This shaft takes the drive from a servomotor at the back of a robot's forearm to a long drive tube. Distances run forward from the motor's face. The motor's socket is 40 mm deep: 15 mm plain bore for the first 11 mm, then a spline of 22 teeth, module 0.6. Needles of 15 mm bore, without an inner ring, run on the shaft from 182 to 198 mm. A hollow shaft with a 17 mm bore turns round it from there to 240 mm. The tube's coupling, with the same spline, slides over the last 40 mm of the shaft, which ends at 300 mm. The shaft carries 32 N m at up to 3,400 rpm. Make 1,000 a year.

Needles run straight on the shaft, so it needs a hard, ground track. C45 can be hardened there locally. The track is ground after that, and 15 mm bright bar would leave 0.005 mm a side for it at best, so the whole shaft is turned from 16 mm bar and its body then ground.

The body is 14.99 mm across, which gives the needles 0.01 mm of clearance and leaves 1 mm all round inside the hollow shaft. The first 10 mm behind the motor's face keep this diameter and centre the shaft in the socket's plain mouth.

Both splines have a tip diameter of 14.4 mm, below the body, so the needles and the hollow shaft pass over them. The rear one is 20 mm long, the front one 30 mm. Each ends in a 10 mm neck for the hob to run out. The necks, at 11.5 mm, are the thinnest sections: 32 N m gives 107 MPa of shear. Overall length is 340 mm.

CAD program (CadQuery, mm):

```python
"""A6 journal. It runs in its motor's socket and in one needle bearing. z runs forward, and the motor's face is at z = -210."""

import math
import cadquery as cq

LEAD = 0.5  # lead-in chamfer
SLIP = 0.01  # clearance of a ground shaft in a needle bearing or a floating ring
SPLINES = 22  # teeth; greased, with half of them bearing, 25 MPa at most at a wrist motor's 32 N m
SPLINE_M, SPLINE_PLAY, SPLINE_NECK, SPLINE_PILOT = 0.6, 0.06, 10, 10  # module, backlash, run-out of the hob, plain seat in a socket's mouth
SOCKET_DEEP = 40
MOTOR_FACE = -210
REAR_END = 90
COUPLING_L = 40
INNER_D = 15


def involute_gap(teeth, module, backlash, depth):
    """(radius, half angle) of a tooth gap's flank: at the root, the start of the involute, the pitch circle and just over the tip."""
    pitch, tan = teeth * module / 2, math.tan(math.radians(20))
    base = pitch * math.cos(math.radians(20))

    def half(r):
        roll = math.sqrt(max(r / base, 1) ** 2 - 1)
        return math.pi / 2 / teeth + backlash / 2 / pitch + roll - math.atan(roll) - tan + math.atan(tan)
    return [(r, half(r)) for r in (pitch - depth * module, max(base, pitch - module), pitch, pitch + 1.1 * module)]


def tooth_gaps(teeth, z0, z1, backlash, module):
    up = [(r * math.cos(a), r * math.sin(a)) for r, a in involute_gap(teeth, module, backlash, 1.25)]
    down, beyond = [(x, -y) for x, y in up], (up[3][0] + module, 0)
    gap = (
        cq.Workplane("XY", origin=(0, 0, z0))
        .moveTo(*up[1])
        .lineTo(*up[0])
        .lineTo(*down[0])
        .lineTo(*down[1])
        .threePointArc(down[2], down[3])
        .lineTo(*beyond)
        .lineTo(*up[3])
        .threePointArc(up[2], up[1])
        .close()
        .extrude(z1 - z0)
        .val()
    )
    return cq.Workplane("XY").polarArray(0, 180 / teeth, 360, teeth).eachpoint(lambda loc: gap.moved(loc))


start, pilot = MOTOR_FACE - SOCKET_DEEP, MOTOR_FACE - SPLINE_PILOT
end, shoulder = REAR_END, REAR_END - COUPLING_L
tip_r = SPLINE_M * (SPLINES + 2) / 2
neck_r = (SPLINE_M * (SPLINES - 2.5) - 0.2) / 2
shaft_r = (INNER_D - SLIP) / 2
step = shaft_r - tip_r

journal = (
    cq.Workplane("XZ")
    .polyline([
        (0, start),
        (tip_r - LEAD, start),
        (tip_r, start + LEAD),
        (tip_r, pilot - SPLINE_NECK),
        (neck_r, pilot - SPLINE_NECK),
        (neck_r, pilot),
        (tip_r, pilot),
        (shaft_r, pilot + step),
        (shaft_r, shoulder - step),
        (tip_r, shoulder),
        (neck_r, shoulder),
        (neck_r, shoulder + SPLINE_NECK),
        (tip_r, shoulder + SPLINE_NECK),
        (tip_r, end - LEAD),
        (tip_r - LEAD, end),
        (0, end),
    ])
    .close()
    .revolve(360, (0, 0, 0), (0, 1, 0))
    .cut(tooth_gaps(SPLINES, start, pilot - SPLINE_NECK, SPLINE_PLAY, SPLINE_M))
    .cut(tooth_gaps(SPLINES, shoulder + SPLINE_NECK, end, SPLINE_PLAY, SPLINE_M))
)

result = journal
```
